A drone's tailplane is held down by two M6 thumb screws that pass right through it. Each needs a solid post inside the tailplane, so that tightening doesn't crush the skins.

Heights are from the metal deck on which the tailplane stands. The post stands on that deck, around the screw. The screw's head, 11.6 mm across where it bears, must sit at 42 mm. The upper skin's inside is 38 to 41 mm up, depending on which screw, and slopes; its hole is 12.3 mm. The hole in the lower skin is 19.5 mm. Two upright ribs run fore and aft past the screw, with their inner faces 14.2 mm apart, and the post is to stay fixed to them when the screws are out.

Hand tightening, about 1 N·m, gives some 830 N. The tail's lift adds up to 75 N over both screws. Outdoors, wet at times. 300 a year.

The post is a spacer in compression that must also grip two flat ribs. Hexagon bar, 14 mm across the flats, gives both for almost no work: two flats face the ribs with 0.1 mm of glue on each side, and they keep the post from turning with the screw. Its corners measure 16.2 mm, so it passes the 19.5 mm hole.

I saw the bar to length, turn one end and drill it through. The hexagon runs to 35 mm, which stays under the sloping skin at both places. From there a 12 mm round neck rises through the skin to 42 mm, with a 0.4 mm chamfer at the top.

The bore is 6.6 mm, free on an M6 screw. The neck's top is the smallest section, as the chamfer leaves it 11.2 mm across: 830 N over 64 mm² is 13 MPa. 6061 takes that easily and stands the weather. One part serves both screws.

The model, in CadQuery:

```python
"""Tail hardpoint."""

import math

import cadquery as cq

TAIL_DECK_Z = 311
HEX = 14  # across the flats of a hardpoint; the ribs that hold it stand 0.1 off on each side, for glue
HARDPOINT_NECK = 12
HARDPOINT_BORE = 6.6
TAIL_SCREW_Z = 353


def hardpoint(section, shoulder, length):
    """A section from z = 0 to the shoulder, then a round neck that comes up through the skin."""
    return (
        section.extrude(shoulder)
        .faces(">Z").workplane()
        .circle(HARDPOINT_NECK / 2).extrude(length - shoulder)
        .faces(">Z").edges().chamfer(0.4)
        .faces(">Z").workplane()
        .hole(HARDPOINT_BORE)
    )


TAIL_HARDPOINT = (35, TAIL_SCREW_Z - TAIL_DECK_Z)

result = hardpoint(cq.Workplane("XY").polygon(6, HEX / math.cos(math.pi / 6)), *TAIL_HARDPOINT)
```
